The electronics on an inspection robot's deck need a roof against dripping water. This piece is the rear half; a front half meets it 150 mm behind the robot's centre, beside the arm, and the rear half slides off backward. A rubber T strip, bonded to the rear half, closes the joint between them: its web is 2.5 mm thick, and its lip, 14 mm wide, lies over both halves. Heights are from the floor, other sizes from the robot's centre. A surrounding band laps over the roof's lower edge up to 411 mm high; at 396 mm, roof and band start from 354 mm at each side and 494 mm at the rear, with the rear corners swept forward by 44 mm. On top, at 490 mm, stands a raised cover 205 mm to each side and reaching 360 mm back. The arm's pedestal head, 210 × 160 mm, is centred on the parting line. Emergency stop buttons for 22 mm holes belong on both rear corners, 210 mm out and 436 mm high. 12 a year.

A large, thin roof at 12 a year calls for vacuum forming: 3 mm ABS over one simple mould. Both halves are formed as one shell and sawn apart, with a 2 mm gap at the parting line, so they match. The rubber strip's 2.5 mm web is squeezed in this gap and keeps water out.

Flat facets slope from the band up to the top. They shed water and release easily from the mould. The top is flat for 225 mm to each side and back to 377 mm, which leaves 17 mm or more beside the raised cover's foot, but only about 5 mm at its rear corners, where the swept facets cut in. Edges are rounded to 8 mm, so the sheet doesn't thin sharply there.

The lower edge is at 402 mm and lies under the band's lip, where it is bonded. Water running down meets the lip's upper edge, so the bond has to run all round without a gap.

The pedestal's opening, 222 mm wide, is routed with 6 mm of clearance all round. The buttons' 22.5 mm holes are drilled square to the corner facets, so their nuts seat flat.

The part in OpenSCAD (millimetres):

```openscad
// Rear hood.

$fn = 96;

BODY_W = 720;
BODY_L = 1000;  // the rear end repeats the front
RIM_LOW = 286;
SHOULDER_Z = 396;
HOOD_LOW = 402;
HOOD_Z = 490;
COVER_T = 3;
COVER_R = 8;
COVER_DRAFT = 3;  // upright walls lean in
COVER_GAP = 2;
NOSE_HALF = 140;  // flat middle of each end
SWEEP = 44;       // how far its corners are swept back
HOOD_HALF = 228;
HOOD_REAR = 380;
// a stop button on each rear corner of the hood, out of reach of the arm's shoulder joint as the arm turns
STOP_X = 210;
STOP_Z = 436;
PANEL_HOLE = 22.5;
ARM_Y = 150;
POST_TOP = [210, 160, 10];
ROUND_STEPS = 8;  // facets across each rounded edge

// where the band's walls meet the hood
LEAN = tan(COVER_DRAFT);
WALL_X = BODY_W / 2 - 0.5 - LEAN * (SHOULDER_Z - RIM_LOW);
WALL_Y = BODY_L / 2 - 0.5 - LEAN * (SHOULDER_Z - RIM_LOW);
POST_GAP = [POST_TOP[0] + 12, POST_TOP[1] + 12];  // the shell keeps clear of the pedestal

// A plane is [unit normal, distance from the origin].
function unit(v) = v / norm(v);
function upward(n) = unit(n[2] < 0 ? -n : n);
function plane_at(n, p) = [n, n * p];
function facet(a, b, c) = plane_at(upward(cross(b - a, c - a)), a);
function inward(p, r) = [p[0], p[1] - r];

// The point shared by three planes.
function meet(p, q, s) =
    (p[1] * cross(q[0], s[0]) + q[1] * cross(s[0], p[0]) + s[1] * cross(p[0], q[0]))
    / (p[0] * cross(q[0], s[0]));

// The hood's facets: middle and corner of the rear end, and the side.
CREST = [NOSE_HALF, HOOD_REAR, HOOD_Z];
NOSE = [NOSE_HALF, WALL_Y, SHOULDER_Z];
MIDDLE = facet([0, WALL_Y, SHOULDER_Z], NOSE, CREST);
CORNER = facet(NOSE, [WALL_X, WALL_Y - SWEEP, SHOULDER_Z], CREST);
SIDE = facet([WALL_X, 0, SHOULDER_Z], [WALL_X, 1, SHOULDER_Z], [HOOD_HALF, 0, HOOD_Z]);
TOP = [[0, 0, 1], HOOD_Z];
BOTTOM = [[0, 0, -1], -(SHOULDER_Z - 10 - 3 * COVER_R)];
FRONT = [[0, -1, 0], 0];

// The three facets that meet at each corner of the right side.
CORNERS = [
    for (level = [BOTTOM, TOP], pair = [[MIDDLE, CORNER], [CORNER, SIDE], [SIDE, FRONT]])
        [pair[0], pair[1], level]
];

// Points on the ball that rounds a corner, between the normals of its facets.
function rounded(c, r) =
    let (
        n = ROUND_STEPS,
        centre = meet(inward(c[0], COVER_R), inward(c[1], COVER_R), inward(c[2], COVER_R))
    )
    [
        for (i = [0:n], j = [0:n - i])
            centre + r * unit(i * c[0][0] + j * c[1][0] + (n - i - j) * c[2][0])
    ];

module hood_body(inset) {
    points = [
        for (side = [-1, 1], c = CORNERS, p = rounded(c, COVER_R - inset))
            [side * p[0], p[1], p[2]]
    ];
    hull()
        polyhedron(points, [for (i = [0:len(points) - 3]) [i, i + 1, i + 2]]);
}

module plate(w, l, r, h) {
    linear_extrude(height = h, center = true)
        offset(r = r)
            square([w - 2 * r, l - 2 * r], center = true);
}

// On a rear corner facet of the hood.
module stop_hole(over = 1) {
    out = CORNER[0];
    y = (CORNER[1] - out[0] * STOP_X - out[2] * STOP_Z) / out[1];
    translate([STOP_X, y, STOP_Z])
        rotate([0, acos(out[2]), atan2(out[1], out[0])])
            translate([0, 0, -COVER_T - 1])
                cylinder(d = PANEL_HOLE, h = COVER_T + 1 + over);
}

difference() {
    intersection() {
        hood_body(0);
        translate([-BODY_W / 2, ARM_Y + COVER_GAP / 2, HOOD_LOW])
            cube([BODY_W, BODY_L / 2, HOOD_Z - HOOD_LOW + 10]);
    }
    hood_body(COVER_T);
    translate([0, ARM_Y, HOOD_Z])
        plate(POST_GAP[0], POST_GAP[1], 8, 20);
    stop_hole();
    mirror([1, 0, 0]) stop_hole();
}
```
